We need the lower shelf for a wheeled kitchen trolley that carries a food machine. It holds a coiled mains cord and up to 10 kg of supplies, and ties the four legs together.

The legs are upright stainless tubes, 32 mm in diameter. Measured from the shelf's centre, their axes are at x = ±151 and y = ±252 mm. The shelf's top is 242 mm above the floor and is joined permanently to all four legs. Nothing may stand out beyond the legs' outer faces, at x = ±167 and y = ±268.

The kitchen is wet, with vinegar and salt about, and the shelf is wiped down daily. Hands reach under its edges. We build 500 a year.

Ten kilograms on a span of half a metre is a light load, so thin sheet will do if its edges are turned down. I use 1.2 mm stainless 304, laser cut and folded, which can be welded to the legs and polished with them.

The four rims are 12 mm high. If each long rim takes 50 N spread over 504 mm, the moment is 3.15 N m. The upright strip alone, 12 x 1.2 mm with its lower edges rounded, then sees 113 MPa, double for one pack at mid-span: to be tested.

Each corner is cut to a 32.1 mm arc that fits round the tube with 0.05 mm to spare, close enough for TIG welding. The rims stop 17.5 mm short of the leg axes, so they clear the tubes and leave the corners open for water to run off. Over its rims the shelf measures 316.8 x 518.8 mm, inside the legs' outer faces. The rims point down, so the top wipes clean.

Left square, as the laser leaves them, the rims' lower edges and ends can cut the hands that reach under. So these edges are rounded to 0.5 mm on both faces, and the rims' eight lower corners to a radius of 3 mm. The corners are cut with the blank, and the edges are rounded before it is folded; the four arcs round the legs stay square for the weld.

CAD program (CadQuery, mm):

```python
"""Shelf. The origin is the middle of its top face, 242 above the floor; z points up."""

import math
import cadquery as cq


def polar(centre, distance, angle):
    return centre[0] + distance * math.cos(math.radians(angle)), centre[1] + distance * math.sin(math.radians(angle))


STAND_T = 1.2
SHELF_RIM = 12
RIM_EDGE = 0.5  # rounded for the hands that reach under
RIM_CORNER = 3
LEG_D = 32
LEG_X = 151
LEG_Y = 252


def rim(edge, length):
    """A rim, turned down from the edge at x = edge, with its lower corners and its edges rounded."""
    inner, outer = STAND_T, 2 * STAND_T
    centre = (edge, -outer)
    return (
        cq.Workplane("XZ")
        .workplane(offset=-length / 2)
        .moveTo(edge, 0)
        .threePointArc(polar(centre, outer, 45), (edge + outer, -outer))
        .lineTo(edge + outer, -SHELF_RIM)
        .lineTo(edge + inner, -SHELF_RIM)
        .lineTo(edge + inner, -outer)
        .threePointArc(polar(centre, inner, 45), (edge, -STAND_T))
        .close()
        .extrude(length)
        .faces("<Z").edges("|X").fillet(RIM_CORNER)
        .faces("<Z").edges("|Y").fillet(RIM_EDGE)  # it runs on round the corners and up the ends
    )


x, y, clear = LEG_X + 5, LEG_Y + 5, LEG_D / 2 + 1.5
shelf = (
    cq.Workplane("XY")
    .rect(2 * x, 2 * y)
    .extrude(-STAND_T)
    .pushPoints([(sx * LEG_X, sy * LEG_Y) for sx in (-1, 1) for sy in (-1, 1)])
    .hole(LEG_D + 0.1)
)
side = rim(x, 2 * (LEG_Y - clear))
end = rim(y, 2 * (LEG_X - clear))
for angle in (0, 180):
    shelf = shelf.union(side.rotate((0, 0, 0), (0, 0, 1), angle))
    shelf = shelf.union(end.rotate((0, 0, 0), (0, 0, 1), angle + 90))

result = shelf
```
